- Reinforces a right-angled glue joint between two plywood panels in the nose of a petrol-engined model aircraft.
- Used in four places: twice between a 3 mm upright side and a 6 mm floor plate, twice between such a side and a 3 mm upright frame. One part must serve all four, left and right. 600 a year.
- Datum: the inside corner. On the floor plate, 64 mm is free along the corner, and a round hole in the side begins 27 mm above the plate.
- A hot silencer, 60 mm in diameter, runs parallel to the floor joint. Its axis is 49 mm in from the side and 41 mm above the plate, and it needs 10 mm of air.
- Load: up to 400 N along either face in a hard landing.
- Petrol and oil mist, engine vibration.

The joint needs glue area on two faces, and little else. I take a triangular spruce strip with 15 mm legs, cut 60 mm long. Each face then has 15 × 60 = 900 mm², so 400 N gives 0.44 MPa of shear, low for wood glue.

The long side is a bevel, which saves over a third of the wood of a square block and keeps the block about 22 mm from the silencer's shell. Both thin edges end in a 2 mm flat, since a feather edge would split in the saw.

The section is symmetrical about the corner's diagonal and the ends are square, so the block fits all four corners either way round. It is sawn from one strip and, once glued in, varnished against fuel.

CAD program (FreeCAD, mm):

```python
"""Corner block."""

import FreeCAD as App
import Part
from FreeCAD import Vector

THIN = 2
CORNER = (15, 60)

side, length = CORNER

profile = Part.makePolygon([
    Vector(0, 0, 0),
    Vector(side, 0, 0),
    Vector(side, 0, THIN),
    Vector(THIN, 0, side),
    Vector(0, 0, side),
    Vector(0, 0, 0),
])

result = Part.Face(profile).extrude(Vector(0, length, 0))
Part.show(result)
```
